Background: a motor pinion turns the hollow input shaft of a robot's wrist-roll reducer. Design the wheel on that shaft.
- Pinion: 22 teeth, module 1.5, 20°, 16 mm wide, 60 mm from the wheel's axis. Mesh backlash 0.08 mm, shared equally.
- Input shaft: 40 mm diameter over 15 mm, behind a 42 mm shoulder, bored to 32 mm, with a flat key 6 mm wide standing 1.5 mm proud.
- The reducer's bearings must take no pressing force at assembly.
- Another wheel turns 18 mm from the shoulder. A fixed part leaves a 93 mm bore.
- Peak torque 36 N m, reversing, at up to 1,700 rpm, in oil.
- 600 a year.

The pinion and centre distance leave no choice of teeth: 2 × 60 / 1.5 − 22 = 58. The wheel is 87 mm on its pitch circle and 90 mm outside, 1.5 mm clear of the fixed part all round.

A width of 14 mm keeps it inside the pinion's 16 mm, on its 15 mm seat, and 4 mm from the next wheel. The tooth force at peak is 36 / 0.0435 = 830 N.

It is turned from 16MnCr5, hobbed, case-hardened and ground, as both flanks work. The body is a plain disc without hub or web.

The bore is 0.02 mm under the shaft. Warmed to 150 °C the wheel grows by about 0.06 mm at the bore, so it drops on against the shoulder without force. That temperature stays below its temper. A broached keyway backs up the shrink fit.

The model, in build123d:

```python
"""A4 wheel."""

import math
from typing import NamedTuple
from build123d import *

class Spur(NamedTuple):
    module: float
    teeth: int
    width: float
    shaft: float
    hub: tuple = (0, 0)  # diameter, length


def polar(r, angle):
    return r * math.cos(math.radians(angle)), r * math.sin(math.radians(angle))


def box_edge(x0, x1, y0, y1, r):
    return [(x0, y0, r), (x1, y0, r), (x1, y1, r), (x0, y1, r)]


UP = (0, 0, 1)
KEYS = {12: (4, 4, 2.5), 15: (5, 5, 3), 30: (6, 4, 2.5), 32: (10, 8, 5), 40: (6, 4, 2.5), 88: (10, 6, 3.5)}  # by shaft: width, height, depth; DIN 6885, in smaller, flat sizes on 30, 40 and 88
LEAD_IN = 0.5
GRIP = {28: 0.012, 30: 0.015, 32: 0.016, 40: 0.02, 88: 0.044}
A4_WHEEL = Spur(1.5, 58, 14, 40)
BACKLASH = 0.08


def outline(points):
    """A face from corners (x, y) or (x, y, radius)."""
    spots, runs = [Vector(*p[:2]) for p in points], []
    for k, p in enumerate(points):
        here = spots[k]
        if len(p) < 3 or not p[2]:
            runs.append([here])
            continue
        a, b = (spots[k - 1] - here).normalized(), (spots[(k + 1) % len(spots)] - here).normalized()
        half = math.acos(a.dot(b)) / 2
        runs.append([here + a * (p[2] / math.tan(half)), here + (a + b).normalized() * (p[2] / math.sin(half) - p[2]),
                     here + b * (p[2] / math.tan(half))])
    edges = []
    for run, following in zip(runs, runs[1:] + runs[:1]):
        edges += [Edge.make_three_point_arc(*run)] if len(run) == 3 else []
        edges.append(Edge.make_line(run[-1], following[0]))
    return Face(Wire(edges))


def spin(profile, plane=Plane.XY, mode=Mode.ADD):
    """Revolves a closed profile of (radius, height) about the plane's normal."""
    revolve(plane.location * Plane.XZ.location * outline(profile), Axis(plane.origin, plane.z_dir), mode=mode)


def solid_of(side, plane=Plane.XY, mode=Mode.ADD):
    """Revolves a side line, filled in to the axis."""
    spin([(0, side[0][1]), *side, (0, side[-1][1])], plane, mode)


def rod(d, z0, z1, plane=Plane.XY, mode=Mode.ADD):
    extrude(Face(Wire.make_circle(d / 2, plane.offset(z0))), z1 - z0, dir=plane.z_dir, mode=mode)


def bore(d, mouth, floor, plane=Plane.XY, lead=LEAD_IN):
    """Cuts a seat with a lead-in chamfer at its mouth."""
    inward = math.copysign(lead, floor - mouth)
    solid_of([*([(d / 2 + lead, mouth)] if lead else []), (d / 2, mouth + inward), (d / 2, floor)], plane, Mode.SUBTRACT)


def keyway_top(shaft):
    _, height, depth = KEYS[shaft]
    return shaft / 2 + height - depth + 0.3


def keyway(shaft):
    return outline(box_edge(0, keyway_top(shaft), -KEYS[shaft][0] / 2, KEYS[shaft][0] / 2, 0))


def keyed_bore(shaft, z0, z1, shrunk=True):
    """A shrink fit on the larger shafts, or a push fit H7, with its keyway toward +x."""
    bore(shaft - shrunk * GRIP.get(shaft, 0), z1, z0)
    bore(shaft - shrunk * GRIP.get(shaft, 0), z0, z1)
    if shaft in KEYS:
        extrude(Pos(0, 0, z0) * keyway(shaft), z1 - z0, mode=Mode.SUBTRACT)


def half_tooth(module, teeth, r, backlash):
    """Half the angle that a 20 degree involute tooth fills at radius r, in radians."""
    pitch, pressure = module * teeth / 2, math.radians(20)
    roll = math.acos(min(pitch * math.cos(pressure) / r, 1))
    return (math.pi * module - backlash) / (4 * pitch) + math.tan(pressure) - pressure - math.tan(roll) + roll


def spur_outline(gear, backlash=BACKLASH, tip_room=0):
    pitch, step = gear.module * gear.teeth / 2, 360 / gear.teeth
    root, tip = pitch - 1.25 * gear.module, pitch + gear.module + tip_room
    flank = [(r, math.degrees(half_tooth(gear.module, gear.teeth, r, backlash))) for r in (pitch - 0.9 * gear.module, pitch, tip)]
    foot = (root, flank[0][1] + math.degrees(0.15 * gear.module / root))
    edges = []
    for k in range(gear.teeth):
        a, b = ([polar(r, k * step + side * half) for r, half in (foot, *flank)] for side in (-1, 1))
        edges += [Edge.make_line(a[0], a[1]), Edge.make_three_point_arc(*a[1:]), Edge.make_line(a[3], b[3]),
                  Edge.make_three_point_arc(*b[:0:-1]),
                  Edge.make_line(b[1], b[0]), Edge.make_line(b[0], polar(root, (k + 1) * step - foot[1]))]
    return Face(Wire(edges))


gear = A4_WHEEL

with BuildPart() as wheel:
    extrude(spur_outline(gear), gear.width, dir=UP)
    if gear.hub[1]:
        rod(gear.hub[0], gear.width, gear.width + gear.hub[1])
    keyed_bore(gear.shaft, 0, gear.width + gear.hub[1])

result = wheel.part
```
